A magnet that rusts would swell and jam the valve that carries it, so this cap must close its pocket for good. The pocket is the open top of an acetal tube, 10.6 mm inside and 13.2 outside. The magnet, 10 mm across, ends 2 mm below the tube's rim. Outside is clean water at up to 8 bar, in a duct of 24.6 mm bore where the tube slides up and down. 20,000 pockets are closed each year.

Nothing may leak or come loose, so I weld the cap on ultrasonically instead of relying on a snap or a seal. That calls for the tube's own plastic, acetal, injection-moulded.

The cap is a disc as wide as the tube, 13.2 mm, so nothing catches in the duct. Under it a plug makes a shear joint with the tube's bore. A pointed ridge on the rim would be simpler, but couldn't be relied on to keep water out: acetal is semi-crystalline, so melt from a ridge sets before it has spread over the whole rim. The plug's upper 1.2 mm is therefore 11.0 mm across, 0.2 mm a side more than the tube's bore, and melts its way in while a nest supports the tube from outside. That displaces about 8 mm3 of melt. A groove in the disc round the plug, 0.8 mm wide and 0.3 mm deep, has room for it, and the disc's edge outside the groove comes down on the rim.

The plug's lowest 0.6 mm enters the tube with 0.05 to 0.08 mm a side and centres the cap during welding. The whole plug reaches 1.8 mm below the disc. Once the disc is down on the rim, 0.2 mm is left above the magnet, so it can't wander but doesn't hold the joint open. Disc and plug together are 3.2 mm thick, and 8 bar bends them by only 3 to 4 MPa.

CAD program (build123d, mm):

```python
"""Magnet cap. Keeps the flow magnet in, and dry. z = 0 on the tube's rim."""

from build123d import *

def outline(*corners):
    """A polygon; a third number rounds that corner."""
    with BuildSketch() as sketch:
        Polygon(*[c[:2] for c in corners], align=None)
        for u, v, radius in (c for c in corners if len(c) == 3):
            fillet(sketch.vertices().sort_by_distance((u, v, 0))[0], radius)
    return sketch.sketch


def turned(*corners, at=Location(), mode=Mode.ADD):
    """Revolves a half section of (r, z) corners."""
    return add(at * Solid.revolve(Plane.XZ * outline(*corners).face(), 360, Axis.Z), mode=mode)


with BuildPart() as cap:
    turned((0, -1.8), (5.22, -1.8), (5.24, -1.2), (5.49, -1.2), (5.5, 0.3), (6.25, 0.3), (6.3, 0), (6.6, 0), (6.5, 1.4, 0.5), (0, 1.4))  # shear joint, drawn unmelted: 0.2 a side over the tube's bore, with a groove for the melt

result = cap.part
```
